This wheel drives the rubber track of a slope mower. Side positions are measured from the track's centre line.

- Track: 60 mm pitch, with its cords 8 mm outside the inner face. Blind pockets take the teeth: 15 wide, 28 long at the mouth, 18.5 at the floor, 13 deep. Two rows of guide horns, 20 high, leave 28 mm between them.
- One turn must move the track 600 mm.
- Shaft: 20 mm, with a 6 x 6 x 28 key. A shoulder stands 22 mm inboard, and a circlip groove begins 18 mm outboard.
- Fixed parts stand 29 mm inboard and 23.5 mm outboard.
- Torque: 36 N m steady, 83 N m peak, both ways.
- Mud and stones get into the track.
- Needed: 1,200 a year.

600 mm a turn at 60 mm pitch means ten teeth. The cords then run at a radius of 95.5 mm, and 8 mm less puts the tooth roots at 87.5. Tips at 100 mm would leave 0.5 mm to the pocket's floor. That is too little for teeth left as cast: sand casting can put them about 1 mm out, and the tips would then press on the rubber. So the tips stand at 98 mm, which leaves 2.5 mm. The teeth are 12 mm wide in 15 mm pockets and taper from 22 to 15 mm, so they enter and leave freely.

Sand casting in ductile iron gives teeth, spokes and hub in one piece, and the iron stands a blow from a stone. Only the bore and hub ends are machined; the keyway is broached.

The rim is 22 mm wide to carry the track, with 3 mm a side to the horns. Five ribbed spokes leave windows for mud. The hub fills the 40 mm between shoulder and circlip.

At 83 N m one tooth takes 870 N, about 9 MPa at its root. The key is loaded more: 8.3 kN on 2.6 x 28 mm, or 114 MPa.

The part in build123d (millimetres):

```python
"""Sprocket."""

from math import cos, degrees, pi, radians, sin
from build123d import *

TRACK_PITCH = 60
CORD = 8
SPROCKET_TEETH = 10
SPROCKET_W = 12
SPOKES = 5
SPROCKET_ROOT = round(SPROCKET_TEETH * TRACK_PITCH / 2 / pi - CORD, 1)
TOOTH_FOOT, TOOTH_LAND, SPOKE_W, SPOKE_RIB = 22, 15, 16, (7, 20)
SPROCKET_TIP, SPROCKET_RIM, SPROCKET_RIM_W, SPROCKET_HUB_D, SPROCKET_HUB = 98, 74, 22, 46, (-22, 18)
DRIVE_D = 20
DRIVE_KEY = 6


def polar(radius, angle):
    return radius * cos(radians(angle)), radius * sin(radians(angle))


def side_view(x=0.0):
    """Sketches in (y, z); extrudes toward +x."""
    return Plane.YZ.offset(x)


def top_view(z=0.0):
    return Plane.XY.offset(z)


def outline(plane, corners):
    """A polygon; a third number rounds that corner."""
    area = sum(a[0] * b[1] - a[1] * b[0] for a, b in zip(corners, [*corners[1:], corners[0]]))
    with BuildSketch(plane) as sketch:
        Polygon(*[c[:2] for c in corners[::1 if area > 0 else -1]], align=None)
        for corner in corners:
            if len(corner) > 2:
                fillet(sketch.vertices().sort_by_distance(corner[:2])[0], corner[2])
    return sketch.sketch


def pad(plane, size, at=(0, 0), r=0.0):
    """A rectangle about a point, with rounded corners if r is given."""
    with BuildSketch(plane) as sketch:
        with Locations(*(at if isinstance(at, list) else [at])):
            RectangleRounded(*size, r) if r else Rectangle(*size)
    return sketch.sketch


def lathe(profile):
    """Half the section of a turned piece, from (radius, z) corners."""
    return outline(Plane.XZ, profile)


def keyway(plane, bore, key):
    return pad(plane, (keyway_top(bore, key), key), (keyway_top(bore, key) / 2, 0))


def keyway_top(bore, key):
    return round(bore / 2 + 0.47 * key, 1)


def sprocket_outline(grow=0.0):
    """The toothed rim with the windows between its spokes; grow widens the metal, for the pattern's draft."""
    root, tip, step = SPROCKET_ROOT + grow, SPROCKET_TIP + grow, 360 / SPROCKET_TEETH
    foot, land = degrees((TOOTH_FOOT / 2 + grow) / root), degrees((TOOTH_LAND / 2 + grow) / tip)
    inner, outer, spoke = SPROCKET_HUB_D / 2 + 8 + grow, SPROCKET_RIM - grow, SPOKE_W / 2 + grow
    with BuildSketch() as rim:
        with BuildLine():
            for a in (k * step for k in range(SPROCKET_TEETH)):
                Polyline(polar(root, a - foot), polar(tip, a - land), polar(tip, a + land), polar(root, a + foot))
                RadiusArc(polar(root, a + foot), polar(root, a + step - foot), -root)
        make_face()
    with BuildSketch() as windows:
        Circle(outer)
        Circle(inner, mode=Mode.SUBTRACT)
        with PolarLocations(outer / 2, SPOKES):
            Rectangle(outer + 4, 2 * spoke, mode=Mode.SUBTRACT)
        fillet(windows.vertices(), 7 - grow)
    return rim.sketch, windows.sketch


def sprocket_hub(stock=0.0):
    """The outside of the hub, from its inner end to its outer."""
    r, (start, end) = SPROCKET_HUB_D / 2, SPROCKET_HUB
    return [(r - 1, start - stock), (r, -SPROCKET_W / 2, 3), (r + 5, -SPROCKET_W / 2), (r + 5, SPROCKET_W / 2), (r, SPROCKET_W / 2, 3), (r - 1, end + stock)]


def sprocket_ribs():
    """The broad rim and the ribs on the spokes, with their draft."""
    wide, (rib, high) = SPROCKET_RIM_W / 2, SPOKE_RIB
    ring = [(SPROCKET_RIM + 0.4, 0), (SPROCKET_RIM + 1.2, wide, 2), (SPROCKET_ROOT - 1.2, wide, 2), (SPROCKET_ROOT - 0.4, 0)]
    flank = [(rib / 2, high / 2, 1), (rib / 2 + 0.4, SPROCKET_W / 2, 2), (rib / 2 + 3, SPROCKET_W / 2)]
    top = flank[::-1] + [(-y, *rest) for y, *rest in flank]
    start = SPROCKET_HUB_D / 2 - 3
    with BuildPart() as ribs:
        revolve(lathe(ring + [(r, -z, *rest) for r, z, *rest in ring[2:0:-1]]), Axis.Z)
        for k in range(SPOKES):
            extrude(outline(side_view().rotated((0, 0, k * 360 / SPOKES)).offset(start), top + [(y, -z, *rest) for y, z, *rest in top[::-1]]), SPROCKET_RIM + 3 - start)
    return ribs.part


rim, windows = sprocket_outline()
bore, (start, end), ribs = DRIVE_D / 2, SPROCKET_HUB, sprocket_ribs()
with BuildPart() as sprocket:
    extrude(rim, SPROCKET_W / 2, both=True)
    extrude(windows, SPROCKET_W / 2, both=True, mode=Mode.SUBTRACT)
    add(ribs)
    revolve(lathe([(0, start), *sprocket_hub(), (0, end)]), Axis.Z)
    revolve(lathe([(0, start), (bore + 0.5, start), (bore, start + 0.5), (bore, end), (0, end)]), Axis.Z, mode=Mode.SUBTRACT)
    extrude(keyway(top_view(start), DRIVE_D, DRIVE_KEY), end - start, mode=Mode.SUBTRACT)

result = sprocket.part
```
